A drone's arms plug into its body by hand. This is the body's half for the three clockwise rotors. Depths run inward from its outer face; angles are seen from outside, 90° up; mm.

- Arm: nose 32.96 across, 23 long, with a flange that seats on the face. Its keyways, 3.1 wide, floor at radius 13.25, run from the tip to depth 8, at 90° and 220°. Anticlockwise arms have 90° and 290° and must not enter.
- Collar: M42 × 1.5, reaching depth 12.
- Spar: 35 tube, starting at depth 29.5, with 2.6 holes at depth 33, at 30°, 150°, 210°, 330°.
- Connector: 28 flange seated at depth 26.5, 18 body behind it, 2 mm peg 11.2 up, M2 screws 11.2 left and right.
- Plastic skin: 39 bore from depth 15 inward, with an 8 mm hole over each of the spar's four, to clear screw heads; it slides 1.5 and must stay rain-tight.

The rotor lifts 69 N, 414 outboard. 360 a year.

Nearly every neighbour is round about one axis, so I turn the socket from 6061-T6, drill it and hard-anodise it against wear from plugging.

The 33 mm bore gives the nose 0.04 mm of play. It ends at a 3 mm web, on which the connector's flange sits; an 18.1 mm hole passes its body. Behind the web a 35.3 mm bore takes 21.5 mm of spar, bonded, with four M2.5 screws tapped through the socket's wall into the spar's holes.

Holes at depth 10, at 90° and 220°, take 3 mm pins that reach in to radius 14.5 mm. An anticlockwise arm has no keyway at 220°, so it stops there.

Outside, 8 mm of M42 × 1.5 thread ends in a relief. The 38.7 mm body lets the skin slide, and a groove near the tail holds an O-ring with 1.5 mm cord. At the waist, 36.5 mm across, 30 N m over 1,584 mm³ gives 19 MPa.

The model, in CadQuery:

```python
"""Arm socket. For a station that turns clockwise.
z points outward and y up; the outer face lies at z = 13, so a depth is 13 - z."""

import math

import cadquery as cq

GLUE = 0.3  # on the diameter of a bonded seat
STUB_BORE = 39
STUB_PLAY = 0.3
SOCKET_PIN_AT, SOCKET_PIN_ANGLES, SOCKET_PIN = 329, (30, 150, 210, 330), 2.5
SOCKET_AT = 349
COLLAR_D = 48
COLLAR_THREAD = 42
COLLAR_THREAD_L = 13
RELIEF_D, RELIEF_FROM, RELIEF_TO = 39.6, 1, 5
NOSE_D = 33
SOCKET_SEAT, SOCKET_TAIL, SOCKET_WAIST = -13.5, 38, (36.5, -12, -4)  # the waist: diameter, from, to
SKIN_SEAL_AT = -34
SKIN_GROOVE_D = 36.7
GROOVE_W = 2
KEY_ANGLES = {"CW": (90, 220), "CCW": (90, 290)}  # unlike gaps: an arm enters only a socket of its own hand, and only upright
KEY_L = 5
KEY_AT = 3
KEY_SEAT = 3.05
CONTACT_D = 18
CONTACT_WALL = 3
CONTACT_PEG_R = 11.2
CONTACT_PEG_HOLE = 2.05
CONTACT_SCREWS = ((-CONTACT_PEG_R, 0), (CONTACT_PEG_R, 0))
TUBE_D = 35
LEAD_IN = 0.5  # chamfer of a bore or an end that is put together


def turned(*rows):
    """A half section through (diameter, height) rows, revolved about Z."""
    points = [(d / 2, z) for d, z in rows]
    return cq.Workplane("XZ").polyline(points).close().revolve(360, (0, 0, 0), (0, 1, 0))


def groove(inner, outer, low, high):
    return turned((inner, low), (outer, low), (outer, high), (inner, high))


def radial(angle, radius, z=0):
    """A plane on a round face about Z, with its own z pointing out of the face."""
    x, y = math.cos(math.radians(angle)), math.sin(math.radians(angle))
    return cq.Plane(origin=(radius * x, radius * y, z), xDir=(0, 0, -1), normal=(x, y, 0))


SOCKET_D = STUB_BORE - STUB_PLAY
SOCKET_BORE = TUBE_D + GLUE
SOCKET_WEB = SOCKET_SEAT - CONTACT_WALL
CONTACT_BORE = CONTACT_D + 0.1
SOCKET_REAR = ((SOCKET_D - 1, -SOCKET_TAIL), (SOCKET_D, LEAD_IN - SOCKET_TAIL), (SOCKET_D, RELIEF_FROM))
SOCKET_THREAD = ((COLLAR_THREAD, RELIEF_FROM), (COLLAR_THREAD, COLLAR_THREAD_L - 1), (COLLAR_THREAD - 2, COLLAR_THREAD_L))
SOCKET_FRONT = ((NOSE_D + 1, COLLAR_THREAD_L), (NOSE_D, COLLAR_THREAD_L - 1), (NOSE_D, SOCKET_SEAT), (CONTACT_BORE, SOCKET_SEAT), (CONTACT_BORE, SOCKET_WEB))
SOCKET_BACK = ((SOCKET_BORE, SOCKET_WEB), (SOCKET_BORE, LEAD_IN - SOCKET_TAIL), (SOCKET_BORE + 1, -SOCKET_TAIL))
SOCKET_GROOVES = (SOCKET_WAIST, (SKIN_GROOVE_D, SKIN_SEAL_AT - GROOVE_W / 2, SKIN_SEAL_AT + GROOVE_W / 2))
SOCKET_SCREWS = [radial(a, SOCKET_D / 2, SOCKET_PIN_AT - SOCKET_AT) for a in SOCKET_PIN_ANGLES]
angles = KEY_ANGLES["CW"]

socket = turned(*SOCKET_REAR, *SOCKET_THREAD, *SOCKET_FRONT, *SOCKET_BACK)
for d, low, high in (*SOCKET_GROOVES, (RELIEF_D, RELIEF_FROM, RELIEF_TO)):
    socket = socket.cut(groove(d, COLLAR_D, low, high))
for a in angles:
    socket = socket.cut(cq.Workplane(radial(a, RELIEF_D / 2, KEY_AT)).circle(KEY_SEAT / 2).extrude(-KEY_L))

seat = cq.Workplane("XY", origin=(0, 0, SOCKET_SEAT))
socket = socket.cut(seat.pushPoints([(0, CONTACT_PEG_R)]).circle(CONTACT_PEG_HOLE / 2).extrude(-CONTACT_WALL))
socket = socket.cut(seat.pushPoints(CONTACT_SCREWS).circle(2 / 2).extrude(-CONTACT_WALL))
for place in SOCKET_SCREWS:
    socket = socket.cut(cq.Workplane(place).circle(SOCKET_PIN / 2).extrude(-4))

result = socket
```
